The copper neck of a welding torch, a tube 16 mm across, needs a shoulder by which a union nut clamps it to a rotary joint. From the neck's rear end, the tube sits 18 mm deep in the joint's 16.04 mm bore, and the joint's flat end face lies there, cut through on one side by a 3 mm slot for a pin in the neck. The nut's inner lip has a 16.5 mm bore and can come to rest 21 to 25 mm from the neck's end; inside, the nut is 22.5 mm wide. The shoulder passes 200 A into the joint's face and must hold the neck when a snagged torch pulls with 500 N. The tube is hard-drawn and mustn't be softened. One per torch, 100 a year.

A separate ring is simpler than a neck turned from thick bar, and soft solder joins it without annealing the tube. The bore is 16.1 mm, which leaves 0.05 mm all round for the solder to creep into.

The ring is 5 mm long, from 18 to 23 mm. The nut squeezes it straight against the joint, so tightening doesn't load the solder. Only a pull on the neck does: 500 N over π × 16 × 5 = 251 mm² is 2 MPa.

An outside of 21.5 mm clears the nut by 0.5 mm all round. It leaves about 150 mm² of face against the joint, or 1.3 A/mm². Free-cutting brass C360 conducts, solders well and is turned and parted off in one set-up. Both ends are the same, so it fits either way round.

CAD program (CadQuery, mm):

```python
"""Neck collar. The neck's rear end lies at z = 74, so the ring's 18 to 23 mm from there are z = 92 to 97."""

import cadquery as cq

result = cq.Workplane("XY", origin=(0, 0, 92)).circle(10.75).circle(8.05).extrude(97 - 92)
```
